A small switch box sits on the left shoulder bar of a wearable lifting suit, and needs a base that ties it to the bar. The bar is 30 mm wide, with a 38 mm webbing strap lying on it. Measured along the bar from its tip, M5 threads in the bar at 12 and 32 mm hold strap and base together. The box covers -17 to 45 mm along the bar and 38 mm to each side. It is open underneath, and takes 3.5 mm tapping screws from below at -6 mm, 28 mm to each side. Loads are thumb pushes of about 50 N. The suit is used indoors, and ten bases are needed a year.

The base only has to be flat, stiff under a thumb and thin under the switches, so it is one 2 mm sheet of 5052, laser cut and anodised, with no bends.

Its outline follows the box, 62 x 76 mm with 6 mm corners, so that it closes the open underside without a ledge. Two 5.5 mm holes on the middle line take the strap's own M5 screws, so the bar needs no further threads.

The box's screws pass through 4.5 mm holes, 28 mm out. The strap's edges lie 19 mm out, which leaves room for their heads and for a screwdriver from below. The box can therefore come off for wiring while base and strap stay on the bar.

CAD program (CadQuery, mm):

```python
"""Pod floor. The screws of the left shoulder strap hold it."""

import cadquery as cq

CLEAR = {3: 3.4, 4: 4.5, 5: 5.5, 6: 6.6, 8: 9}
YOKE_STRAP_BOLTS = (12, 32)
POD, POD_X, POD_FLOOR_T = (62, 76, 34), 14, 2  # the wearer's key and brake release stand on the left yoke's tip, in reach of either hand: sizes, and its middle along the bar
POD_BOLTS = [(POD_X - 20, y) for y in (-28, 28)]

result = (
    cq.Workplane("XY")
    .center(POD_X, 0)
    .rect(POD[0], POD[1])
    .extrude(POD_FLOOR_T)
    .edges("|Z")
    .fillet(6)
    .cut(
        cq.Workplane("XY")
        .pushPoints([(x, 0) for x in YOKE_STRAP_BOLTS])
        .circle(CLEAR[5] / 2)
        .extrude(POD_FLOOR_T)
    )
    .cut(
        cq.Workplane("XY")
        .pushPoints(POD_BOLTS)
        .circle(CLEAR[4] / 2)
        .extrude(POD_FLOOR_T)
    )
)
```
